The boom of our welding manipulator runs on rollers in front of an upright carriage plate, 1,400 mm wide. The lower rollers need a cover against spatter and fingers.

Measure outwards from the plate's front face and downwards from the boom's centreline. The boom is 200 mm wide, centred 137 mm out, and its underside is at 175 mm. Rollers and their brackets reach 215 mm out and 310 mm down. A steel rib, 1,360 mm long and 120 mm deep, has its underside at 409.7 mm, with four M8 threads 70 mm out, at 200 and 600 mm to each side of the middle.

Separate end plates, 2.3 mm thick, close both ends and must not pass the carriage plate's edges. The cover comes off for setting the rollers. It bears its own weight and knocks. We build 40 a year.

One folded sheet covers the whole row of rollers: a floor under the rib, a bevel, and a front wall. S235 of 2.28 mm is enough for spatter and knocks, and laser and press brake make it without tooling.

The floor lies flat against the rib, so four M8 screws from below hold it, through 9 mm holes, and it comes off forwards and down when the rollers need setting. The front wall's outer face stands 247 mm out. That leaves almost 30 mm to the roller brackets and 7.7 mm to the boom's front face. The wall rises past the boom's underside to 100 mm, to keep fingers out. A wall 255 mm out that ended at 182 mm, just below the boom, would not: the boom's lower edge is rounded to 16 mm, which would leave a gap of 23 mm above the wall, and the nearest guide rollers would turn 39 mm behind it, from 181 mm down. The slot beside the boom is 7.7 mm wide and opens 81 mm above those rollers; ISO 13857 asks for 20 mm behind a slot of up to 8 mm, and for 80 mm behind one of up to 10 mm, so the wall may stand 2 mm too far out.

The end plates' upper edges stay at 182 mm, because they pass under the boom. That still lets a finger in at each end: through 17 mm at the boom's rounded edge, and through 15 mm on each side of the boom's rail, for which the plates are notched. The load rollers turn some 90 and 50 mm behind these gaps, and ISO 13857 asks for 120 mm behind a slot of 12 to 20 mm. The plates' designer is asked to bring their front edges in from 255 to 247 mm, to let their bevels follow the sheet's, to carry their upper edges up round the boom's rounded edge, 7 mm from it, and to guard the gaps beside the rail without barring the cover's way off.

The sheet is 1,395.4 mm long. With an end plate on each side it comes to 1,400 mm, flush with the carriage plate.

The model, in FreeCAD:

```python
"""Lower housing, drawn upside down: y runs out from the plate's front face, z down from the boom's centreline, and x = 0 is the plate's middle."""

import math
import FreeCAD as App
import Part
from FreeCAD import Vector

X = Vector(1, 0, 0)
T2 = 2.28
CLEAR = {4: 4.5, 5: 5.5, 6: 6.6, 8: 9, 10: 11, 12: 13.5, 14: 16, 16: 17.5, 20: 22}  # ISO 273, medium, except M14
CARRIAGE = (1400, 1010)
HOUSING = [(0, 412), (190, 412), (247, 345), (247, 100)]  # out from the plate, down from the boom's centreline; the wall rises beside the boom to keep fingers out
HOUSING_L = CARRIAGE[0] - 2 * T2
HOUSING_SCREWS = [(x, 70) for x in (-600, -200, 200, 600)]


def beside(points, distance):
    """The open polyline that runs at a distance to the left of another."""
    normals = [X.cross((b - a).normalize()) for a, b in zip(points, points[1:])]
    return [p + (a + b) * (distance / (1 + a.dot(b))) for p, a, b in zip(points, normals[:1] + normals, normals + normals[-1:])]


def bend_radius(thickness):
    return math.ceil(1.2 * thickness)


def folded(points, thickness, length):
    """The folded sheet, centred on x = 0, whose section lies to the right of a polyline."""
    points = [Vector(-length / 2, y, z) for y, z in points]
    other, radius = beside(points, -thickness), bend_radius(thickness)
    section = Part.Face(Part.makePolygon([*other, *points[::-1], other[0]]))
    sheet = section.extrude(X * length)
    for k in range(1, len(points) - 1):
        a, b, c = points[k - 1:k + 2]
        left = (b - a).cross(c - b).x > 0
        for corner, inner in ((points[k], left), (other[k], not left)):
            middle = Vector(0, corner.y, corner.z)
            edges = [e for e in sheet.Edges if e.CenterOfMass.distanceToPoint(middle) < 0.01]
            sheet = sheet.makeFillet(radius if inner else radius + thickness, edges)
    return sheet


housing = folded(HOUSING, T2, HOUSING_L)
holes = [Part.makeCylinder(CLEAR[8] / 2, T2 + 2, Vector(x, n, HOUSING[0][1] - T2 - 1)) for x, n in HOUSING_SCREWS]
housing = housing.cut(holes)

result = housing
Part.show(result)
```
